- Job: stiffens the top of a thin sheet cover across its width. Large windows in the cover's sides leave the top poorly supported there, and it rests only on a 10 mm wide spine along its middle.
- Seat: the cover's flat top, 74 mm wide between two bends of 18 mm outside radius. The cover's sheet is 2 mm thick.
- Datum: middle of the top. The cover has M4 threads in line across it, 12 and 30 mm to each side.
- Load: a hand that leans on the cover while the machine is moved or cleaned.
- Room: 80 mm across, 23 mm along the cover.
- It lies beside a patient's legs and is wiped with disinfectant.
- 80 a year.

Doubling the sheet where it is weak costs less than a thicker cover. A flat bar of the same 2 mm aluminium at least doubles the bending stiffness there, and more as far as the screws keep the two sheets from sliding on each other.

It is 76 mm long, so it covers the whole flat. Each end reaches 1 mm past the start of a bend, where the surface has dropped only 1² / (2 × 18) = 0.03 mm, and it still lies down. The width is 18 mm.

Four 4.5 mm holes match the threads at 12 and 30 mm. The outer pair clamps near the bends, where the cover is stiffest. Corners of 3 mm radius leave no points for clothing and wiping cloths to catch on. The part is laser-cut and needs no bending. The laser would leave its long edges and ends sharp, and they stand 2 mm above the cover, where hands lean and wipe. So the upper edges are rounded to a radius of 0.5 mm all the way round after cutting, and all others, those of the holes too, are deburred.

The model, in CadQuery:

```python
"""Cover strap."""

import cadquery as cq

CLEAR = {3: 3.4, 4: 4.5, 5: 5.5, 6: 6.6, 8: 9, 10: 11, 12: 13.5, 16: 17.5}
NECK_W = 110
NECK_R = 16
COVER_STRAP_SCREWS = (-30, -12, 12, 30)

result = (
    cq.Workplane("XY")
    .box(NECK_W - 2 * NECK_R - 2, 18, 2, centered=(True, True, False))
    .edges("|Z")
    .fillet(3)
    .faces(">Z")
    .edges()
    .fillet(0.5)  # hands lean and wipe here; all other edges are deburred
    .pushPoints([(x, 0) for x in COVER_STRAP_SCREWS])
    .circle(CLEAR[4] / 2)
    .cutThruAll()
)
```
